One seal has to close on any round cable from 16 to 28 mm, watertight to IP67, at -25 to +55 °C. It sits in a cable gland's plastic crown.

Datum is the seat, a flat ring from Ø29 to 33 with its outer edge rounded by 0.5 mm. Around the seat is a groove, Ø33 to 38.8 and 18.5 mm deep. Above it the crown's bore grows from Ø38.9 at +4.2 to 39.4 at +27.2. From +4.2 up, the crown is split into sixteen fingers. A cap with a 28.4 mm hole bends their tips in by up to 6.5 mm, with about 600 N along its thread.

Water must not pass behind the seal either, whatever the cable. The seal must hold itself in place with no cable fitted, and come out for service. 100,000 a year.

Soft rubber follows the jacket, so I take EPDM of 45 Shore A. The sleeve is 27.2 mm high, level with the finger tips. Its wall is 5.4 mm at the top, where the stroke is greatest. The bore is 28.4 mm over the top 7 mm and widens to 30 at the foot, so a 28 mm cable enters freely.

Rubber keeps its volume: with no flow endwise, 4.0 mm of finger movement would close the bore to 16 mm. The other 2.5 mm covers what escapes. Creasing on the smallest cable has to be tested.

A 4 mm lip below the seat closes the way behind. It is 3.55 mm wide in a 2.9 mm groove, squeezed 18% whatever the cable, and it holds the seal in. Its end tapers so that it can be pushed home.

It is transfer moulded, parted at the lip's end, and strips off a tapered core pin.

The part in CadQuery (millimetres):

```python
"""Cable seal."""

from math import radians, tan
import cadquery as cq

DRAFT = 0.6
SLOPE = tan(radians(DRAFT))
LEAD_IN = 0.8
PLAY = 0.2
CABLE_MAX = 28
THREAD_TOP = 39.7
SEAT_D, SEAT_Z = 33, 35.5
CROWN_BORE = 38.9
FINGER_L = 23
FINGER_TOP = THREAD_TOP + FINGER_L
SEAL_D, SEAL_BORE, SEAL_H = CROWN_BORE - PLAY, CABLE_MAX + 2 * PLAY, FINGER_TOP - SEAT_Z
SEAL_FOOT_BORE, SEAL_BAND = 30, 7
LIP_H, LIP_LEAD, LIP_SQUEEZE = 4, 1.2, 0.6


def half_section(*corners):
    """An outline in a plane through Z, from (diameter, height) corners."""
    return cq.Workplane("XZ").polyline([(d / 2, z) for d, z in corners]).close()


lip_d = SEAT_D - 2 * LIP_SQUEEZE
seal = half_section(
    (SEAL_FOOT_BORE, 0), (lip_d, 0), (lip_d, LIP_LEAD - LIP_H), (SEAT_D + LEAD_IN, -LIP_H),  # seat, lip
    (SEAL_D - LEAD_IN, -LIP_H), (CROWN_BORE, LIP_LEAD - LIP_H), (CROWN_BORE, 0), (SEAL_D, LEAD_IN),
    (SEAL_D, THREAD_TOP - SEAT_Z), (SEAL_D + 2 * SLOPE * FINGER_L, SEAL_H),  # follows the fingers
    (SEAL_BORE + 2 * PLAY, SEAL_H), (SEAL_BORE, SEAL_H - PLAY), (SEAL_BORE, SEAL_H - SEAL_BAND),
).revolve(360, (0, 0, 0), (0, 1, 0))

result = seal
```
